At the front of a drilling rig's frame, an upright cross plate ties the frame to the jack beam below it. Heights are from the ground, y from the centre. The beam's flat top is at 790 mm and reaches y = ±1,165. Behind the plate end two 50 mm frame sides, at y = 400 to 450, and a 40 mm top plate from 1,120 to 1,160 mm high and ±560 wide. The beam is a 320 mm square S355 tube with 14 mm walls, and at the frame sides a 20 mm doubler, 440 wide, lies under it. The doubler ends at y = ±180, and 50 mm pin holes go through the tube's top and bottom at y = ±80. The two front jacks bear it up with 320 kN each, 640 kN together, and stand at y = ±1,890 when they are run out. A 34 mm hose sleeve must pass forward on each side at y = ±560, 965 mm up. Twelve rigs a year take one each.

The plate stands on the beam and covers the ends of sides and top plate, so one part closes the frame and joins all of them. It is 30 mm S355.

Its foot is 1,600 mm wide, for a long weld to the beam. Above 910 mm it narrows to 1,160 at the top, which leaves a 20 mm ledge beside the top plate for the weld.

Each sleeve passes through a 160 × 90 mm window, with room for its fittings. A third window, 520 × 200 mm, opens the middle between the frame sides. Their corners are well rounded, 35 and 70 mm.

Across the windows about 630 mm of plate is left. If it took the jacks' whole push alone, 640 kN / (630 × 30) gives 34 MPa. The jacks also bend the beam, on an arm of 1,890 − 450 = 1,440 mm from the frame sides: 320 kN × 1.44 m = 461 kN m. There, beam and doubler have a section modulus of about 1,930 cm³ at the top, so they bear this at 239 MPa without the plate's help, against a yield of 355 MPa. But the beam is bent as much all the way between the frame sides, and at the pin holes there is no doubler: the tube alone has about 1,390 cm³ and would see 331 MPa, only 7% below yield. So the beam holds without the plate, but it needs the plate's help for a sound margin, and the openings do count. The plate is welded on and bends along with the beam, so the corners of all three windows see well over 34 MPa and must keep their radii, and no window may grow. How much the plate takes, and what its corners see, must be calculated on beam and plate together before the first one is cut. The outline and windows are cut in one setting.

The part in FreeCAD (millimetres):

```python
"""Frame nose, drawn flat: x is the place across the rig (the brief's y), y the height from the ground, z the thickness about its middle."""

import math

import FreeCAD as App
import Part
from FreeCAD import Vector

OUTER = 320
BELLY = 470
FRONT_TOP = 1120
TOP_T = 40
CROSS_T = 30


def mirrored(*half):
    """The corners of a symmetric outline from those of its right half, bottom to top."""
    return [*half, *((-x, *rest) for x, *rest in half[::-1])]


def rectangle(x0, x1, y0, y1, r=0):
    return [(x0, y0, r), (x1, y0, r), (x1, y1, r), (x0, y1, r)]


def outline(corners):
    """A face through corners (x, y) or (x, y, radius)."""
    points = [Vector(c[0], c[1], 0) for c in corners]
    arcs = []
    ends = []  # where the outline enters and leaves each corner
    for i, corner in enumerate(corners):
        p = points[i]
        radius = corner[2] if len(corner) > 2 else 0
        if not radius:
            ends.append((p, p))
            arcs.append(None)
            continue
        u = (points[i - 1] - p).normalize()
        v = (points[(i + 1) % len(points)] - p).normalize()
        half = u.getAngle(v) / 2
        setback = radius / math.tan(half)
        middle = p + (u + v).normalize() * (radius / math.sin(half) - radius)
        start, end = p + u * setback, p + v * setback
        ends.append((start, end))
        arcs.append(Part.Arc(start, middle, end).toShape())

    edges = []
    for i, arc in enumerate(arcs):
        edges.append(Part.LineSegment(ends[i - 1][1], ends[i][0]).toShape())
        if arc:
            edges.append(arc)
    return Part.Face(Part.Wire(edges))


def prism(corners, z0, z1):
    face = outline(corners)
    face.translate(Vector(0, 0, z0))
    return face.extrude(Vector(0, 0, z1 - z0))


def plate(t, corners):
    return prism(corners, -t / 2, t / 2)


def windows(*outlines, reach=300):
    return [prism(c, -reach, reach) for c in outlines]


foot = BELLY + OUTER
part = plate(CROSS_T, mirrored((800, foot), (800, foot + 120, 30), (580, FRONT_TOP + TOP_T, 30)))
part = part.cut(windows(*(rectangle(y - 80, y + 80, foot + 130, foot + 220, 35) for y in (-560, 560)), rectangle(-260, 260, foot + 80, foot + 280, 70)))

result = part
Part.show(result)
```
